Eight winding slots in a motor's stator need insulation between enamelled wire and stamped iron edges: 160,000 pieces a year.

The slot, measured from the shaft's axis, lies between two poles 45° apart. Their necks are 11 mm wide and run from 29 to 38 mm. The floor is two flats, each square to its pole at 38 mm, which meet on the slot's midline. At the mouth, the backs of two pole shoes lie square to that midline, and a rigid strip will be pushed in on top of them. The stack is 80 ±0.5 mm long.

At each end a plastic insulator sits 2.25 mm above the iron. A needle lays 1.04 mm wire under tension in the slot, with its rows ending 37.6 mm from the axis. The winding works at up to 80 V, gets varnished and baked, and belongs to insulation class B.

At 80 V the danger is a wire scraped through on a sharp edge, so toughness matters more than voltage strength. Polyester film 0.25 mm thick does this and takes little copper room. At the slot floor it leaves 37.75 mm for wire that reaches 37.6 mm.

The blank is cut on a steel-rule die and folded hot. It follows the whole slot in one piece, from the back of one shoe, round the floor, to the back of the next. Five folds with 1 mm radii match the slot. The two lips stop 0.25 mm short of the shoes' tips, so they stay out of the mouth, and the closing strip holds them down.

The liner is 84 mm long and stands 2 mm out of each end, which keeps the wire away from the stack's edge as it turns. On a stack 0.5 mm short each cuff stands 2.25 mm out and just touches the insulator, which leaves no play for a blank cut too long: it would buckle or hold the insulator off the iron. So the blank's length is 84 +0/−0.5 mm. The shortest blank on the longest stack still stands 1.5 mm out of each end.

CAD program (OpenSCAD, mm):

```openscad
// Slot liner.

$fn = 96;

STACK_LENGTH = 80;
POLES = 8;
POLE_TEETH = 6;
POLE_TOOTH_PITCH = 7;
TOOTH_TIP = 1.2;
NECK_WIDTH = 11;
NECK_FROM = 29;
SLOT_FLOOR = 38;
SLOT_RADIUS = 1;
LINER_THICK = 0.25;
LINER_SHORT = 0.25;
LINER_CUFF = 2;  // the cuff stands out of the stack at each end
LINER_LENGTH = STACK_LENGTH + 2 * LINER_CUFF;
eps = 0.01;

// A point of the cross-section, turned about the shaft.
function turned(point, degrees) =
    let (c = cos(degrees), s = sin(degrees))
    [point[0] * c - point[1] * s, point[0] * s + point[1] * c];

HALF_POLE = 180 / POLES;
SHOE_BACK = turned([NECK_FROM, NECK_WIDTH / 2], -HALF_POLE)[0];  // the shoes' backs lie square to the slot, as a seat for its wedge

last_tooth = (POLE_TEETH - 1) / 2 * POLE_TOOTH_PITCH;
lean = HALF_POLE - last_tooth;
shoe_tip = (SHOE_BACK - TOOTH_TIP / 2 * sin(lean)) / cos(lean);
half_mouth = LINER_SHORT - turned([shoe_tip, TOOTH_TIP / 2], -lean)[1];

// One winding slot about the x axis, behind the shoes, with sharp corners.
module slot() {
    neck = turned([NECK_FROM, NECK_WIDTH / 2], -HALF_POLE);
    floor_corner = turned([SLOT_FLOOR, NECK_WIDTH / 2], -HALF_POLE);
    apex = [SLOT_FLOOR / cos(HALF_POLE), 0];
    polygon([
        neck,
        floor_corner,
        apex,
        [floor_corner[0], -floor_corner[1]],
        [neck[0], -neck[1]]
    ]);
}

// The liner follows the slot from the back of one shoe to the back of the next.
module liner_profile() {
    difference() {
        offset(r = SLOT_RADIUS) offset(delta = -SLOT_RADIUS) slot();
        offset(r = SLOT_RADIUS - LINER_THICK) offset(delta = -SLOT_RADIUS) slot();
        // mouth between the shoes
        translate([SHOE_BACK - eps, -half_mouth])
            square([LINER_THICK + 2 * eps, 2 * half_mouth]);
    }
}

linear_extrude(height = LINER_LENGTH) liner_profile();
```
